Between a rotary table and its screw-on chuck we need an adaptor, 1,000 a year.

Heights are from the table's face. The table is 80 mm across, with a 10 mm H7 centre bore, 9 deep, and four T-slots at 90 degrees: throat 8 mm, 10 deep, open from 10.5 mm radius to the rim. M6 x 14 cap screws go into low T-nuts 6.5 mm high, whose feet lie 5 to 9 mm down. Some buyers will put it on tables with three slots at 120 degrees.

The chuck has an M14 x 1 thread behind a 16 mm register, 3.5 mm deep, and takes a nose 13 mm long. It seats on the adaptor's face. Its 65 mm ring turns 2.5 mm above that face.

The chuck is screwed on with 10 N m. Cuts push sideways with 150 N, 35.5 mm above the seat. Keep it low. Oil and chips.

Everything here must run true to one axis, so the part is turned, and free-cutting steel suits the fine nose thread. A 9.98 mm spigot, 6 mm long, centres it in the table. On top, a 15.98 mm register centres the chuck, and the M14 x 1 thread follows after a 2 mm relief.

The plate is 80 mm across, to match the table, and 10 mm thick. Counterbores 5 mm deep put the screws' tips 9 mm down, 1 mm off the slot's floor. The heads stand 1 mm proud, which the turning ring clears by 1.5 mm.

Four holes at 19.5 mm radius lie over the slots; three more at 29.5 mm serve three-slot tables. Two screws are enough: to resist the chuck's 10 N m by friction, each must pull 10 / (2 x 0.15 x 0.0195) = 1.7 kN, which is easy for M6.

The part in build123d (millimetres):

```python
"""Backplate."""

from math import cos, dist, radians, sin
from build123d import *

SNUG = 0.02  # locating fit, on the spigot
EDGE = 0.5
TABLE_D = 80
CENTRE_D = 10
BOLT_HOLE = 6.6
BOLT_HEAD_D = 10.5
BOLT_HEAD_H = 5
PLATE_T, PLATE_ROUND = 10, 2
PILOT_L, FOUR_SLOT_R = 6, 19.5  # centring pilot, and a bolt hole over each T-slot
THREE_SLOT_R, THREE_SLOT_ANGLE = 29.5, 225  # bolt holes for tables with three slots
NOSE_D, NOSE_PITCH, NOSE_L = 14, 1, 13  # chuck mount M14 x 1
REGISTER_D, REGISTER_L = 16, 3  # centres the chuck behind the thread
PITCH = {3: 0.5, 4: 0.7, 5: 0.8, 6: 1, 8: 1.25, NOSE_D: NOSE_PITCH}
NOSE_RELIEF = 2


def polar(r, angle):
    return r * cos(radians(angle)), r * sin(radians(angle))


PLATE_HOLES = [polar(FOUR_SLOT_R, a) for a in (0, 180, 90, 270)] + [polar(THREE_SLOT_R, THREE_SLOT_ANGLE + 120 * k) for k in range(3)]


def profile(*corners):
    """A turned outline from corners (r, z) or (r, z, chamfer)."""
    points = []
    for k, (r, z, *size) in enumerate(corners):
        for other in (corners[k - 1], corners[k + 1]) if size else ():
            share = size[0] / dist((r, z), other[:2])
            points.append((r + (other[0] - r) * share, z + (other[1] - z) * share))
        if not size:
            points.append((r, z))
    return points


def core(d):
    """The radius of a thread's relief."""
    return d / 2 - 0.7 * PITCH[d]


def stud(d, length, relief):
    """Corners of a thread that hangs under z = 0, with its relief."""
    return (0, -length), (d / 2, -length, d / 2 - core(d)), (d / 2, -relief), (core(d), -relief), (core(d), 0)


BACKPLATE = profile((0, -PILOT_L), ((CENTRE_D - SNUG) / 2, -PILOT_L, EDGE), ((CENTRE_D - SNUG) / 2, 0), (TABLE_D / 2, 0, 0.3),
                    (TABLE_D / 2, PLATE_T), ((REGISTER_D - SNUG) / 2, PLATE_T), ((REGISTER_D - SNUG) / 2, PLATE_T + REGISTER_L, 0.3),
                    *[(r, PLATE_T + REGISTER_L - z, *c) for r, z, *c in stud(NOSE_D, NOSE_L - REGISTER_L, NOSE_RELIEF)[::-1]])


def turned(outline, bore=0):
    """The outline revolved about z; a bore goes through and is chamfered at both mouths."""
    low, top = outline[0][1], outline[-1][1]
    if bore:
        outline = outline[1:-1] + [(bore / 2 + 0.4, top), (bore / 2, top - 0.4), (bore / 2, low + 0.4), (bore / 2 + 0.4, low)]
    with BuildPart() as blank:
        with BuildSketch(Plane.XZ):
            Polygon(*outline, align=None)
        revolve(axis=Axis.Z)
    return blank.part


with BuildPart() as plate:
    add(turned(BACKPLATE))
    fillet(plate.edges().filter_by(GeomType.CIRCLE).group_by(SortBy.RADIUS)[-1].sort_by(Axis.Z)[-1], PLATE_ROUND)
    with Locations(Plane.XY.offset(PLATE_T)), Locations(*PLATE_HOLES):
        CounterBoreHole(BOLT_HOLE / 2, BOLT_HEAD_D / 2, BOLT_HEAD_H)

result = plate.part
```
